In a small air gripper, a piston moves along the axis and two fingers close across it. We need the link that turns one motion into the other, one for each finger, 2,000 a year.

- Pivot: a fixed 2.5 mm pin, 8 mm off the axis.
- Input: a 2 mm needle roller on the axis, carried by the piston. It moves 3.05 mm, half to each side of the pivot's position.
- Output: a slot 3 mm wide in the finger, about 8 mm ahead of the pivot. The finger moves 3 mm square to the axis, half to each side of the pivot's height.

Both links share the roller and lie side by side in a slot 3.2 mm wide. At 0.7 MPa the roller pushes each with 30 N to close the jaws, and with up to 40 N to open them. There is only a little grease, and play at the jaws should stay small.

Equal 8 mm arms at a right angle give 3 mm out for 3.05 mm in, so this is a bell crank that swings 10.8° to each side. Two must fit in 3.2 mm, so each is 1.5 mm thick.

The roller moves in a straight line while the arm swings, and its distance from the pivot changes from 8.0 to 8.14 mm. An open fork, 2.1 mm wide, allows that. Its prongs are 1.25 mm wide; 40 N acting 1.8 mm from the slot's root gives about 185 MPa. The other arm ends in a round tip of 2.9 mm, which turns and slides in the finger's slot and fits it at any angle.

All three contacts rub under load, so I use 420 stainless, milled, hardened and ground. The arm tapers from 4.6 mm at the pivot to 2.0 mm behind the tip, following the bending. Bevels on the prongs help them find the slot and the roller.

The model, in CadQuery:

```python
"""Lever."""

import cadquery as cq

LEAD_IN = 0.3
PIVOT_D = 2.5
ROLLER_D = 2
LEVER_T, LEVER_ARM, LEVER_FORK, LEVER_W, LEVER_NECK, LEVER_TIP = 1.5, 8, 9.2, 4.6, 1.8, 2.9
FORK_ROOT, LEVER_PLAY, LEVER_R = 7.4, 0.1, 1.05

# A bell crank: its round tip points along x, its fork along -y.
shoulder = LEVER_ARM - LEVER_TIP / 3
hub = cq.Workplane("XY").circle(LEVER_W / 2 + 0.2).extrude(LEVER_T)
fork = cq.Workplane("XY").center(0, -LEVER_FORK / 2).rect(LEVER_W, LEVER_FORK).extrude(LEVER_T)
arm = (
    cq.Workplane("XY")
    .polyline([(0, -LEVER_W / 2), (shoulder, -LEVER_NECK / 2), (shoulder, LEVER_NECK / 2), (0, LEVER_W / 2)])
    .close()
    .extrude(LEVER_T)
)
tip = cq.Workplane("XY").center(LEVER_ARM, 0).circle(LEVER_TIP / 2).extrude(LEVER_T)

lever = hub.union(fork).union(arm).union(tip)
lever = (
    lever.edges("|Z")
    .filter(lambda e: e.Center().y > -LEVER_FORK / 2 and e.Center().x < LEVER_ARM)
    .fillet(LEVER_R)
)

# the prongs find their slot, and the piston's forked end that holds the roller
lever = lever.faces("<Y").edges("|X").chamfer(LEAD_IN)

slot_r = (ROLLER_D + LEVER_PLAY) / 2
slot = (
    cq.Workplane("XY")
    .moveTo(-slot_r - LEAD_IN, -LEVER_FORK)
    .lineTo(-slot_r, LEAD_IN - LEVER_FORK)
    .lineTo(-slot_r, -FORK_ROOT)
    .threePointArc((0, slot_r - FORK_ROOT), (slot_r, -FORK_ROOT))
    .lineTo(slot_r, LEAD_IN - LEVER_FORK)
    .lineTo(slot_r + LEAD_IN, -LEVER_FORK)
    .close()
    .extrude(LEVER_T)
)
lever = lever.cut(slot)

# Every reamed hole has a lead-in.
eye_d = PIVOT_D + LEVER_PLAY
result = (
    lever.faces(">Z")
    .workplane(origin=(0, 0, LEVER_T))
    .cskHole(eye_d, eye_d + 2 * LEAD_IN, 90)
)
```
